- One contact at each end of a stack of three LR44 cells in a toy. One touches a cell; the other carries a coil spring, 5.5 across outside and 4.7 inside, soldered on.
- Datum: the bay's floor, with depths in mm from it toward the open side. The cells' axis is 6 deep.
- The bay is 12 wide. Grooves in its sides, 0.4 high and 13.1 across, are open to the front.
- The floor is 1.4 thick, with a slot 3.2 × 0.5 in line with the grooves.
- A 0.7 lead is soldered on behind the floor.
- Current: about 0.13 A at most.
- The contact must stay in when cells are changed, and must resist tarnish.
- 600,000 a year, the same piece at both ends.

The grooves are open to the front, so a flat plate slides in and only has to be stopped from sliding out. A 3 mm tag passes through the floor's slot and is bent over behind it. The bend locks the plate without screw or glue, and a 1.5 mm eye in the tag takes the lead.

The plate is 0.3 mm steel, stamped and then nickel-plated against tarnish. It is 12.9 mm wide for the grooves and 9.5 mm deep, well past the cells' axis. The free corners are rounded to 1.5 mm, which helps them find the grooves.

A dimple 0.5 mm high, with a 2 mm top, stands on the cells' axis. At one end it gives the cell a definite point of contact; at the other it sits inside the spring's coil. One tool therefore serves both ends.

The part in CadQuery (millimetres):

```python
"""Cell contact. The bay's floor lies at y = 0, its open side toward -y. CELL_Y and BAY_FLOOR are counted from the toy's seam; only their difference, the axis's depth of 6, is used."""

import cadquery as cq

CELL_Y = -12.8
BAY_FLOOR = -6.8
BAY_WALL = 1.4
CONTACT_T, CONTACT_W, CONTACT_L, CONTACT_CORNER = 0.3, 12.9, 9.5, 1.5
DIMPLE_D, DIMPLE_H = 2, 0.5
TAG_W, TAG_LEG, TAG_BEND, TAG_EYE, TAG_CORNER = 3, 3, 0.3, 1.5, 0.8


def make_contact():
    """Its tag is bent up behind the bay's floor after fitting."""
    plate = (
        cq.Workplane("XY")
        .box(CONTACT_W, CONTACT_L, CONTACT_T, centered=(True, False, False))
        .translate((0, -CONTACT_L, 0))
        .edges("|Z and <Y")
        .fillet(CONTACT_CORNER)
    )

    outer = TAG_BEND + CONTACT_T
    tag = (
        cq.Workplane("YZ")
        .hLine(BAY_WALL)
        .tangentArcPoint((outer, outer))
        .vLine(TAG_LEG)
        .hLine(-CONTACT_T)
        .vLine(-TAG_LEG)
        .tangentArcPoint((-TAG_BEND, -TAG_BEND))
        .hLine(-BAY_WALL)
        .close()
        .extrude(TAG_W / 2, both=True)
        .edges("|Y and >Z")
        .fillet(TAG_CORNER)
        .faces(">Y")
        .workplane(origin=(0, 0, outer + TAG_LEG / 2))
        .hole(TAG_EYE)
    )

    # the dimple meets the cell, or stands with play inside the spring's coil
    dimple = cq.Workplane(
        obj=cq.Solid.makeCone(DIMPLE_D / 2 + DIMPLE_H, DIMPLE_D / 2, DIMPLE_H)
    ).translate((0, CELL_Y - BAY_FLOOR, 0))

    return plate.union(tag).union(dimple.translate((0, 0, CONTACT_T))).cut(dimple)


result = make_contact()
```
